A small quadcopter has two ducted rotors on each side. This part ties the tops of one side's posts together and holds its two ducts down.

Datum: midway between the two duct axes, x outward, z = 0 on the post tops.

- Duct axes at (0, ±47.5). Each duct's 84.6 mm lip comes up through the part; its 87 mm ledge lies just under z = 0.
- Outer posts, 4 mm across with M2 threads, at (0, ±92) and (38.5, ±25.3).
- Bay posts, the same, at (−47.5, ±25), with 4 mm spacers clamped on top of the part.
- A deck lies above the bay posts, its underside at z = 3.5.
- A video unit inboard, within y = ±22, must lift out past the part.
- Foam of 99 mm diameter round each duct should meet a wall first.
- Load: 50 N inward on the outer rim.
- 6,000 a year, one shape for both sides, cheap enough to sell as a spare.

Everything it rests on lies in one plane, so it is a flat plate, routed from 1.5 mm phenolic laminate. That needs no tooling and keeps the spare cheap.

Each ring is 85 mm inside, which clears the duct's lip by 0.2 mm all round and covers 1 mm of its ledge. Outside it is 92.6 mm, 3.2 mm behind the foam's face. Bosses of 5.8 mm give the four outer screws more edge. A waist 31 mm wide joins the rings.

Two tabs reach inboard to the bay posts. They start at y = 22.4, so the video unit passes with 0.4 mm to spare. The plate is symmetrical about x, so it fits the other side when turned round.

The rim load is its weak point. A free hoop would see 0.318 × 50 × 44.4 = 706 N mm on 1.5 × 3.8² / 6 = 3.6 mm³, or 196 MPa, where this laminate bears roughly 100. The foam and posts take a share, which a test must show.

The part in build123d (millimetres):

```python
"""Ring plate."""

from math import atan2, cos, degrees, radians, sin
from build123d import *

ROTOR_X, ROTOR_Y = 63, 47.5
SPOKE_ANGLE, SPOKE_PITCH = 30, 120  # three spokes under each rotor, two of which carry its outer posts: the third, inboard one, from x; between spokes
POST_R = 44.5  # from the rotor axis
M2_CLEAR = 2.2
RING_T = 1.5
MID_X, MID_Y = 15.5, 25  # middle posts
RING_OD, RING_ID, RING_WAIST, RING_BOSS_D = 92.6, 85, 31, 5.8
TAB_FROM, TAB_TO, TAB_TIP = 22.4, 28.5, 12.2  # the video unit lifts out between the tabs


def polar(r, angle, about=(0, 0)):
    return about[0] + r * cos(radians(angle)), about[1] + r * sin(radians(angle))


def rounded(corners):
    """A face through corners (x, y, radius)."""
    with BuildSketch(mode=Mode.PRIVATE) as face:
        with BuildLine():
            Polyline([c[:2] for c in corners], close=True)
        make_face()
        for x, y, r in corners:
            if r:
                fillet(face.vertices().sort_by_distance((x, y, 0))[0], r)
    flat = face.sketch.face()
    return flat if flat.normal_at().Z > 0 else -flat


def hollows(sketch):
    """The sharp inside corners of the outline that a sketch has so far."""
    edges = sketch.face().outer_wire().order_edges()
    way = sum((e @ t).cross(e @ (t + 0.25)).Z for e in edges for t in (0, 0.25, 0.5, 0.75))
    corners = [a @ 1 for a, b in zip(edges, edges[1:] + edges[:1]) if (a % 1).cross(b % 0).Z * way < -0.02 * abs(way)]
    return [v for v in sketch.vertices() if any((Vector(v) - p).length < 1e-4 for p in corners)]


ROTORS = {"front left": (1, -1), "front right": (-1, -1), "rear right": (-1, 1), "rear left": (1, 1)}


def rotor_at(sx, sy, z=0):
    return Location((sx * ROTOR_X, sy * ROTOR_Y, z), (0, 0, degrees(atan2(-sy * sin(radians(SPOKE_ANGLE)), -sx * cos(radians(SPOKE_ANGLE))))))


def on_rotor(sx, sy, r, angle):
    p = (rotor_at(sx, sy) * Pos(*polar(r, angle))).position
    return p.X, p.Y


POSTS = [on_rotor(*s, POST_R, a) for s in ROTORS.values() for a in (SPOKE_PITCH, -SPOKE_PITCH)]
RING_HOLES = [(x - ROTOR_X, y) for x, y in POSTS if x > 0]
TAB_HOLES = [(MID_X - ROTOR_X, -MID_Y), (MID_X - ROTOR_X, MID_Y)]
PAIR = [(0, -ROTOR_Y), (0, ROTOR_Y)]  # the two ducts of one side, about their middle

tip = TAB_TIP - ROTOR_X
tabs = [rounded([(tip, s * TAB_FROM, 2.5), (tip + 18, s * TAB_FROM, 0), (tip + 18, s * TAB_TO, 0), (tip, s * TAB_TO, 2.5)]) for s in (1, -1)]
with BuildPart() as ring:
    with BuildSketch() as plan:
        with Locations(*PAIR):
            Circle(RING_OD / 2)
        Rectangle(RING_WAIST, ROTOR_Y)
        add(tabs)
        with Locations(*RING_HOLES):
            Circle(RING_BOSS_D / 2)
        fillet(hollows(plan), 3)
        with Locations(*PAIR):
            Circle(RING_ID / 2, mode=Mode.SUBTRACT)
        with Locations(*RING_HOLES, *TAB_HOLES):
            Circle(M2_CLEAR / 2, mode=Mode.SUBTRACT)
    extrude(amount=RING_T)

result = ring.part
```
